A kit robot's nose wheel hangs between two wire hooks on an M3 screw. The locknut has to clamp both hooks hard, up to about 100 N, and the wheel must still spin. We want one piece to see to that.

Stack between the hooks, whose inner faces are 10.1 mm apart:
- The wheel: 5.8 mm long, bore 5.0, with 0.3 mm of end play in all.
- A washer on each side of it, both 10 mm across and 0.5 thick. The left one has a 5.0 hole and the right one a 3.2 hole.
- The remaining space is on the left.

The wheel turns slowly, loaded with 1.1 N, and gets no oil. 20,000 a year.

The clamping force must go round the wheel, so the piece is a sleeve that passes through it and carries the force from hook to hook. The wheel runs on the outside.

The sleeve is 4.8 mm across for the 5.0 bore, and 6.6 long: one washer at 0.5, the wheel at 5.8 and the play of 0.3. Its end meets the right-hand washer, whose 3.2 hole is too small to let it through. On the left a shoulder 6 mm across holds the other washer and runs on for 3 mm to fill the space. Together that is 9.6, and the right-hand washer makes up 10.1.

Nylon makes a dry bearing for the slow wheel. With a 3.2 hole and a small end chamfer the sleeve's end has 7.9 mm² to bear on, so 100 N is 13 MPa, which it can take. The mould parts at the shoulder.

CAD program (FreeCAD, mm):

```python
"""Spacer. Its shoulder lies on z = 0, and its sleeve points to +z."""

import math

import FreeCAD as App
import Part
from FreeCAD import Vector

M3_HOLE = 3.2
HUB_DRAFT = 0.5
LEAD_IN = 0.3
FRONT_W = 2.8
WHEEL_HUB_L = 3
WASHER_T = 0.5
SPACER_D, SPACER_L = 6, 3
SLEEVE_D = 4.8
FRONT_PLAY = 0.15  # on each side of the wheel
WASHER_Y = FRONT_W / 2 + FRONT_PLAY
SLEEVE_L = WASHER_T + 2 * WASHER_Y + WHEEL_HUB_L


def hub(d, root, end):
    """A hub that tapers from its root to its end."""
    length = abs(end - root)
    end_r = d / 2 - length * math.tan(math.radians(HUB_DRAFT))
    return Part.makeCone(d / 2, end_r, length, Vector(0, 0, root), Vector(0, 0, end - root))


spacer = Part.makeCylinder(SLEEVE_D / 2, SLEEVE_L)
top_edges = [e for e in spacer.Edges if e.CenterOfMass.z > SLEEVE_L - 0.01]
spacer = spacer.makeChamfer(LEAD_IN / 2, top_edges)
spacer = spacer.fuse(hub(SPACER_D, 0, -SPACER_L))
spacer = spacer.cut(Part.makeCylinder(M3_HOLE / 2, SPACER_L + SLEEVE_L + 2, Vector(0, 0, -SPACER_L - 1)))

result = spacer.removeSplitter()
Part.show(result)
```
